In the gearbox of a small home robot, this gear links the motor's pinion with the gear on the output shaft. z runs along its axis from its inner end.

- It turns on a fixed steel pin, 2 mm across. Thrust faces lie at z -0.15 and 5.9 mm.
- Motor pinion: 12 teeth, profile shift +0.3, axis 12 mm away, z 0 to 2.8 mm. The reduction is 3 to 1.
- Output gear: 40 teeth, profile shift -0.3, axis 13 mm away, z 2.5 to 5.7 mm. The reduction is 40 to 12.
- All teeth are module 0.5 at 20 degrees.
- A fixed boss of 3.1 mm radius stands round the output axis up to z 2.3 mm.
- The motor runs at up to 13,000 rpm and stalls at 4.1 mN m.
- The case is closed and greased, and the robot should be quiet.
- 200,000 a year.

The two ratios fix 36 teeth for the large row and 12 for the small one. Twelve teeth at 20 degrees would be undercut, so the small row is shifted by +0.3. The large row takes −0.3 to keep the 12 mm centre distance. Its tip radius is then 9.35 mm, which passes the fixed boss with about 0.5 mm to spare.

Acetal runs quietly and slides well on a steel pin. At stall the small row sees 4.1 × 3 / 3 = 4.1 N, or about 9 MPa over 3.2 mm of face with a form factor of 0.3.

Both rows are moulded in the same half of the tool, so a mismatch of the halves can't set one off centre from the other. The large row is 2 mm wide and ends 0.5 mm short of the output gear. A ring groove 0.9 mm deep thins its web, so that it cools evenly and stays flat. The bore is 2.07 mm: module 0.5 leaves little room for more play.

CAD program (CadQuery, mm):

```python
"""Compound gear."""

import math
import cadquery as cq

MODULE, SHIFT, BACKLASH = 0.5, 0.3, 0.1
PINION_Z = 12
COMPOUND_Z = 36
COMPOUND_BORE = 2.07
COMPOUND_X = 11.6
COMPOUND_W = 2
OUTPUT_X = 14.1
OUTPUT_W = 3.2


def tan(degrees):
    return math.tan(math.radians(degrees))


def polar(r, degrees):
    return r * math.cos(math.radians(degrees)), r * math.sin(math.radians(degrees))


def turned(points, z):
    """A solid of revolution about z, from its half section (r, z)."""
    return cq.Workplane("XZ", origin=(0, 0, z)).polyline(points).close().revolve(360, (0, 0), (0, 1))


def gear_wheel(teeth, shift, z, width, thinner=BACKLASH / 2):
    """Involute teeth of 20 degrees, the first one on +x."""
    pitch = MODULE * teeth / 2
    base = pitch * math.cos(math.radians(20))
    tip, root = pitch + MODULE * (1 + shift), pitch - MODULE * (1.25 - shift)

    def involute(r):
        a = math.acos(min(base / r, 1))
        return math.degrees(math.tan(a) - a)

    def half(r):
        thickness = MODULE * (math.pi / 2 + 2 * shift * tan(20)) - thinner
        return math.degrees(thickness / (2 * pitch)) + involute(pitch) - involute(r)

    step = 360 / teeth
    middle = (2 * base + tip) / 3
    outline = cq.Workplane("XY", origin=(0, 0, z)).moveTo(*polar(root, -half(base)))
    for a in (k * step for k in range(teeth)):
        outline = (
            outline.lineTo(*polar(base, a - half(base)))
            .threePointArc(polar(middle, a - half(middle)), polar(tip, a - half(tip)))
            .lineTo(*polar(tip, a + half(tip)))
            .threePointArc(polar(middle, a + half(middle)), polar(base, a + half(base)))
            .lineTo(*polar(root, a + half(base)))
            .lineTo(*polar(root, a + step - half(base)))
        )
    return outline.close().extrude(width)


result = (
    gear_wheel(COMPOUND_Z, -SHIFT, 0, COMPOUND_W)
    .union(gear_wheel(PINION_Z, SHIFT, COMPOUND_W, OUTPUT_X + OUTPUT_W - COMPOUND_X - COMPOUND_W))
    .cut(turned([(4.2, 0), (4.4, -0.9), (7, -0.9), (7.2, 0)], COMPOUND_W))
    .faces(">Z")
    .workplane(origin=(0, 0, 0))
    .hole(COMPOUND_BORE)
)
```
